The base joint of a collaborative robot has an obliquely cut housing, open at the top for assembly. This cover closes it and must come off for service. Datum: where the joint's vertical axis meets the level axis of the housing's side branch; x toward the branch, z up.

- Housing barrel: 148 mm across. Seen from the side its rim is an arc through (−65, −32), (0, 28) and (75, 78), level beyond x = −65.
- A lip inside the rim stands 14 mm above it. It has a gap on each side, from 90° to 138° from the branch. Its outer band is 142.6 mm across at the lowest point and leans in by 0.6°.
- Three M3 threads in the lip at 60°, 180° and 300° from the branch, 8.75 mm above the rim.
- A foam strip on the rim, 4 mm high, to be squeezed to 2.8 mm.
- Drive and wiring reach z = 76; leave 15 mm over them.
- Dust; a hand leaning on top with 100 N.
- 400 a year, with low tooling cost.

A light, smooth shell that people may touch suits moulded ABS. The outside continues the 148 mm barrel and leans in by 0.6°, parallel to the lip, which also serves as mould draft. The shell pulls straight off its core. The three screw holes are drilled afterwards, so the mould needs no slides and stays cheap enough for 400 a year.

The wall is 2.4 mm, which leaves 0.3 mm of play over the lip's band. The lower edge follows the rim's arc 2.8 mm above it, measured upright. Square to the rim, that leaves the foam strip 2.8 mm where the rim is level, but only 1.9 mm where it is steepest (2.8 x cos 47°). So the strip is squeezed by 30% on the level part and by up to 52% on the slope, which is more than asked; it still fills the gap against dust all round. As drawn, the cap misses the 2.8 mm on the slope. Its lower edge must be moved to 2.8 mm from the rim measured square to it, which is up to 4.1 mm upright (2.8 / cos 47°) and still below the lip's band, which starts at 5 mm.

The top is at z = 103. Its inside at 100.6 leaves 24.6 mm over the wiring. Under 100 N a 2.4 mm disc of 70 mm radius dishes by about 3 mm if its edge is stiff (100 x 70² / (16π x 2,950)), and by about 8 mm if the edge can tilt. Either way it stays off the wires. The top edge is rounded to 3.5 mm for hands.

The part in build123d (millimetres):

```python
"""J1 cap."""

import math
from dataclasses import dataclass
from build123d import *

PITCH = {3: 0.5, 4: 0.7, 5: 0.8, 6: 1, 8: 1.25, 10: 1.5, 12: 1.75}
CLEAR = {3: 3.4, 4: 4.5, 5: 5.5, 6: 6.6, 8: 9, 10: 11, 12: 14}
LIP_H = 14
LIP_ROOT = 6
LIP_BAND = 5
LIP_LEAD = 1.5
CAP_WALL = 2.4
CAP_EDGE = 3.5
CAP_GAP = 2.8
CAP_DRAFT = 0.6
CAP_SCREWS, BESIDE_GAPS = (0, 120, 240), (60, 180, 300)  # the second where the lip has gaps


@dataclass(frozen=True)
class Cap:
    d: float
    top: float
    seam: tuple  # height of the oblique rim: far side, on the axis, branch side
    screws: tuple = CAP_SCREWS


BASE_CAP = Cap(148, 103, (-32, 28, 78), BESIDE_GAPS)
DOWN = (Align.CENTER, Align.CENTER, Align.MAX)


def slope(degrees):
    return math.tan(math.radians(degrees))


def polar(pcd, angles):
    return [(pcd / 2 * math.cos(math.radians(a)), pcd / 2 * math.sin(math.radians(a))) for a in angles]


def half_section(outer, inner=None):
    """The sketch between two outlines that a revolve about Z takes."""
    with BuildSketch(Plane.XZ) as section:
        Polygon(*outer, *reversed(inner or [(0, outer[0][1]), (0, outer[-1][1])]), align=None)
    return section.sketch


@dataclass(frozen=True)
class Holes:
    """Like holes that go into a face: "drill", "tap", "ream", or "sink" with a flat bottom."""
    kind: str
    d: float
    face: Plane
    spots: list
    depth: float
    blind: bool = False
    point: int = 140  # of the drill
    fine: float = 0  # pitch, if it isn't the coarse one
    edge: float = 0  # chamfer of a mouth that lies open to the hand

    pitch = property(lambda h: h.fine or PITCH.get(h.d, 0))
    core = property(lambda h: h.d - {"tap": h.pitch, "ream": 0.1}.get(h.kind, 0))
    run_on = property(lambda h: {"tap": 1.5 * h.pitch, "ream": 0.6}.get(h.kind, 0))


def drill(*patterns):
    """Cuts the holes from the part that is being built."""
    for holes in patterns:
        with Locations(*[holes.face.location * Pos(*spot) for spot in holes.spots]):
            Cylinder(holes.d / 2, holes.depth, align=DOWN, mode=Mode.SUBTRACT)
            if holes.blind and holes.run_on:
                Cylinder(holes.core / 2, holes.depth + holes.run_on, align=DOWN, mode=Mode.SUBTRACT)
            if holes.edge:
                Cone(holes.d / 2, holes.d / 2 + holes.edge, holes.edge, align=DOWN, mode=Mode.SUBTRACT)


def seam_arc(cap, lift=0):
    """The oblique rim from the side; on the far side it runs out level."""
    r = cap.d / 2
    return Edge.make_three_point_arc(*[(x, z + lift) for x, z in zip((-0.88 * r, 0, r + 1), cap.seam)])


def over_seam(cap, lift=0, reach=200):
    """All that lies on the cap's side of the rim."""
    arc = seam_arc(cap, lift)
    with BuildPart() as over:
        with BuildSketch(Plane.XZ):
            with BuildLine():
                add(arc)
                Polyline(arc @ 1, (reach, (arc @ 1).Y), (reach, reach), (-reach, reach), (-reach, (arc @ 0).Y), arc @ 0)
            make_face()
        extrude(amount=reach, both=True)
    return over.part


def cap_radius(cap, z):
    return cap.d / 2 - (z - cap.seam[0]) * slope(CAP_DRAFT)


def cap_body(cap, inset=0):
    """The cap's drafted outside, or what lies inset within it."""
    low, top = cap.seam[0] - 2 * LIP_ROOT, cap.top - inset
    with BuildPart() as body:
        revolve(half_section([(cap_radius(cap, z) - inset, z) for z in (low, top)]), Axis.Z)
        fillet(body.edges().group_by(Axis.Z)[-1], CAP_EDGE - inset)
    return body.part


def rim_height(cap, angle):
    """Under the middle of the cap's wall, that far round from the branch."""
    arc, x = seam_arc(cap), polar(cap.d - CAP_WALL, [angle])[0][0]
    rise = math.sqrt(arc.radius ** 2 - (max(x, (arc @ 0).X) - arc.arc_center.X) ** 2)
    return arc.arc_center.Y + math.copysign(rise, cap.seam[1] - arc.arc_center.Y)


def rim_point(cap, angle, inset, lift):
    """So far in from the cap's outside, and so far over the rim."""
    z = rim_height(cap, angle) + lift
    return (*polar(2 * (cap_radius(cap, z) - inset), [angle])[0], z)


def cap_screw_faces(cap):
    """Where each cap screw's head bears; the normal looks outward."""
    heads = [rim_point(cap, angle, 0, (LIP_BAND + LIP_H - LIP_LEAD) / 2) for angle in cap.screws]
    return [Plane((x, y, z), x_dir=(0, 0, 1), z_dir=(x, y, 0)) for x, y, z in heads]


def cap_holes(cap):
    return [Holes("drill", CLEAR[3], face.offset(0.1), [(0, 0)], CAP_WALL + 0.5) for face in cap_screw_faces(cap)]


cap = BASE_CAP

with BuildPart() as shell:
    add(cap_body(cap))
    add(cap_body(cap, CAP_WALL), mode=Mode.SUBTRACT)
    add(over_seam(cap, CAP_GAP), mode=Mode.INTERSECT)
    drill(*cap_holes(cap))

result = shell.part
```
